Two of these hold the rear eye of each electric lift actuator on a mower's chassis, one on either side of the eye. All sizes are from the pin's centre.
- Pin 12 mm; the eye is 20 mm wide and must swing a few degrees.
- The chassis offers a flat steel flange, 5 mm thick, 69 mm below. Its inner edge is 19 mm to the side of the eye's middle.
- The actuator lies almost level and points forward. Lifting, it pushes back on the pin with 1,500 N, shared by the pair.
- Its gear case is wider than the eye and hangs down in front, so nothing may reach more than 15.5 mm forward.
- Rain and grass dust; 1,600 a year.

Each lug takes 750 N, pushed rearward 69 mm above its foot, so it wants to tip backward. Room in front is short, so the front edge drops straight down 15 mm ahead of the pin, and the foot runs 55 mm behind it instead.

It is a flat plate of 6 mm S235, laser cut and welded along its 70 mm foot. There, 750 N × 69 mm = 52 N m acts on a section modulus of 4,900 mm³, only 11 MPa. The stiffness keeps the pin square.

The head is a 15 mm radius round the 12 mm hole, leaving 9 mm of steel. Each pair is reamed in line after welding, since heat moves the plates.

CAD program (CadQuery, mm):

```python
"""Actuator lug. Its origin is the middle of the pin's hole."""

from math import cos, radians, sin
import cadquery as cq

FRAME_TOP = 382
LINK_T = 6
PIN_D = 12
ACTUATOR_EYE = (-100, 451)


def polar(r, angle, about=(0, 0)):
    return about[0] + r * cos(radians(angle)), about[1] + r * sin(radians(angle))


foot = FRAME_TOP - ACTUATOR_EYE[1]
result = (
    cq.Workplane("YZ")
    .polyline([(-15, foot), (55, foot), polar(15, 30), (-15, 0)])
    .close()
    .extrude(LINK_T)
    .union(cq.Workplane("YZ").circle(15).extrude(LINK_T))
    .cut(cq.Workplane("YZ").circle(PIN_D / 2).extrude(LINK_T))
)
```
